A clockwork toy slows its run with a fast governor. This is the first of the gears that speed up towards it.

Datum: mid-plane, z to the right, in mm; 20° teeth.
- Driver: 43 teeth, module 0.4, shift −0.3, 10.2 away, face z = −6.5 to −2. This shaft must turn 43/8 times as fast.
- Driven: 8 teeth, module 0.35, shift +0.3, 8.575 away, face −1.2 to 6.8. It must turn 41/8 times as fast as this shaft.
- A wheel on the driven shaft passes 2.5 from this axis at z = −3 to −1.2.
- The driver's shaft carries other teeth up to z = 3.6, and a hub of 2.34 radius beyond.
- Walls: inner faces at ±7, 0.5 thick, with 1.6 holes.
- Speed: about 400 rpm. Torque: up to 7 N·mm in a run, or about 23 when someone twirls the legs.
- 50,000 a year, oiled.

Wheel, pinion and both pivots are one PA6 moulding. A separate steel shaft would add a piece and a press fit for only a few newton-millimetres.

The ratios give an 8-tooth pinion and a 41-tooth wheel. With so few teeth the pinion would be badly undercut, so it is shifted outward by 0.3 module to lessen that. Its tip radius is then 2.12 mm, which passes the neighbouring wheel by about 0.4 mm. It runs from the left thrust face to z = 1, past the driver's whole face. A hand twirl loads its teeth with 23 / 1.6 = 14 N; I estimate 33 MPa at the root, to be tested.

The wheel is 1.8 mm wide and sits at z = 4.2 to 6, which is 0.6 mm beyond the other teeth on the driver's shaft. A 4.3 mm shank joins it to the pinion.

The shaft's shoulders stop 0.2 mm short of each wall. The pivots are 1.52 mm for the 1.6 mm holes and reach 0.8 mm past the walls, with chamfered ends that help them find the holes.

CAD program (CadQuery, mm):

```python
"""First step gear."""

from math import acos, cos, pi, radians, sin, tan
import cadquery as cq


class Gear:
    def __init__(self, module, teeth, shift, thinning):
        self.module = module
        self.teeth = teeth
        self.shift = shift
        self.thinning = thinning


SHEET = 0.5
INNER = 14  # between the plates
PRESSURE_ANGLE = 20
FIRST_PINION = Gear(0.4, 8, 0.3, 0)
FIRST_WHEEL = Gear(0.35, 41, -0.3, 0.07)
END_PLAY = 0.4
SHOULDER = (INNER - END_PLAY) / 2  # the shaft's thrust faces lie here, on both sides
FIRST_FACE = (4.2, 6)
FIRST_PINION_FACE = (-SHOULDER, 1)
STEP_SHAFT_D = 2.8
STEP_SHANK_D = 4.3
DRAFT = 1
LEAD_IN = 0.2
PIVOT_PLAY = 0.08
PIVOT_HOLE = 1.6
PIVOT_OUT = 0.8
PIVOT_D = PIVOT_HOLE - PIVOT_PLAY


def root_r(gear):
    return gear.module * (gear.teeth / 2 - 1.25 + gear.shift)


def tip_r(gear):
    return gear.module * (gear.teeth / 2 + 1 + gear.shift)


def toothed(gear, face):
    """Involute gear between the two heights of face, with a tooth on +X."""
    pressure, pitch_r = radians(PRESSURE_ANGLE), gear.module * gear.teeth / 2
    base_r = pitch_r * cos(pressure)

    def polar(r, angle):
        return r * cos(angle), r * sin(angle)

    def flank(r, side, middle):
        roll = acos(min(base_r / r, 1))
        half = (pi / 2 + 2 * gear.shift * tan(pressure)) / gear.teeth - gear.thinning / (2 * pitch_r) + tan(pressure) - pressure - tan(roll) + roll
        return polar(r, middle + side * half)

    root, tip = root_r(gear), tip_r(gear)
    deepest = root + gear.module / 4  # that the mating tips reach; the root is rounded below it
    low, step = max(base_r, deepest), 2 * pi / gear.teeth
    outline = cq.Workplane("XY", origin=(0, 0, face[0])).moveTo(*flank(deepest, -1, 0))
    for k in range(gear.teeth):
        a = step * k
        if low > deepest:
            outline = outline.lineTo(*flank(low, -1, a))
        outline = (
            outline.threePointArc(flank((low + tip) / 2, -1, a), flank(tip, -1, a))
            .threePointArc(polar(tip, a), flank(tip, 1, a))
            .threePointArc(flank((low + tip) / 2, 1, a), flank(low, 1, a))
        )
        if low > deepest:
            outline = outline.lineTo(*flank(deepest, 1, a))
        outline = outline.threePointArc(polar(root, a + step / 2), flank(deepest, -1, a + step))
    return outline.close().extrude(face[1] - face[0])


wheel = FIRST_WHEEL
face = FIRST_FACE
pinion = FIRST_PINION
pinion_face = FIRST_PINION_FACE

outer, inner = sorted(pinion_face, key=abs, reverse=True)
middle = sum(face) / 2
pivot_r = PIVOT_D / 2
end = INNER / 2 + SHEET + PIVOT_OUT

# The pivots and the drafted round hubs on both sides of the wheel
shaft = (
    cq.Workplane("XZ")
    .polyline(
        [
            (0, -end),
            (pivot_r - LEAD_IN, -end),
            (pivot_r, -end + LEAD_IN),
            (pivot_r, inner),
            (STEP_SHANK_D / 2, inner),
            (STEP_SHANK_D / 2 + (middle - inner) * tan(radians(DRAFT)), middle),
            (STEP_SHAFT_D / 2 + (-outer - middle) * tan(radians(DRAFT)), middle),
            (STEP_SHAFT_D / 2, -outer),
            (pivot_r, -outer),
            (pivot_r, end - LEAD_IN),
            (pivot_r - LEAD_IN, end),
            (0, end),
        ]
    )
    .close()
    .revolve(360, (0, 0), (0, 1))
)

result = shaft.union(toothed(wheel, face)).union(toothed(pinion, pinion_face))
```
